A long welded box arm with thin walls needs cross walls inside, to keep its section square as it lifts and swings. The arm's leads run through them.

- Clear inside of the box: 240.5 mm wide, from 4.8 to 443.6 mm above the arm's underside. The bottom and the sides are 4.76 mm thick, the top plate 6.35 mm.
- Four leads of 7 to 10 mm pass 340 mm above the underside, within 26 mm of the centre line. They must not touch an edge.
- Plugs of up to 30 mm across are pulled through when a lead is replaced.
- The bottom and the sides can be reached for joining. The top plate goes on last and closes the box.
- Every kilogram in the arm has to be lifted and swung.
- Yearly need: 180, three in each arm.

A cross wall keeps a box square by holding its corners, so its middle can go. I cut it by laser from 4.76 mm S235, to the full 240.5 x 438.9 mm of the box's inside, and weld it to the bottom and both sides before the top plate closes the arm.

One upright slot, 330 x 130 mm with round ends, removes about 37% of the plate, or 1.5 kg. A frame about 54 mm wide or more remains all round. The slot reaches from 60 to 390 mm above the arm's underside. At the leads' height it is about 126 mm wide, so the outermost lead stays 34 mm from an edge, and a plug passes easily.

The outer corners are rounded to 12 mm, which keeps them clear of the seams along the box's corners.

The part in build123d (millimetres):

```python
"""Diaphragm, drawn flat: x runs across the arm from its centre line, y runs up, and the arm's underside lies at y = 1560."""

from build123d import *

T5 = 4.76
T6 = 6.35
CUT = Mode.SUBTRACT
ARM_Y = 125
ARM_BOTTOM = 1560
ARM_TOP = 2010
ARM_INSIDE = ARM_Y - T5


def slab(corners, thick, plane=Plane.XY, mode=Mode.ADD):
    """An outline of (x, y) or (x, y, radius) corners, extruded from the plane."""
    with BuildSketch() as outline:
        with BuildLine():
            Polyline(*[c[:2] for c in corners], close=True)
        make_face()
        for x, y, radius in (c for c in corners if len(c) == 3):
            fillet(outline.vertices().sort_by_distance((x, y, 0))[0], radius)
    extrude(plane * outline.sketch, thick, dir=plane.z_dir, mode=mode)


def oblong(x0, x1, y0, y1, radius=0):
    return [(x, y, radius) if radius else (x, y) for x, y in ((x0, y0), (x1, y0), (x1, y1), (x0, y1))]


def slots(long, wide, z0, z1, points, turn=0, plane=Plane.XY, mode=CUT):
    with BuildSketch() as outline:
        with Locations(*points):
            SlotOverall(long, wide, rotation=turn)
    extrude(plane.offset(z0) * outline.sketch, z1 - z0, mode=mode)


with BuildPart() as plate:
    slab(oblong(-ARM_INSIDE, ARM_INSIDE, ARM_BOTTOM + T5, ARM_TOP - T6, 12), T5)
    slots(330, 130, 0, T5, [(0, (ARM_BOTTOM + ARM_TOP) / 2)], 90)

result = plate.part
```
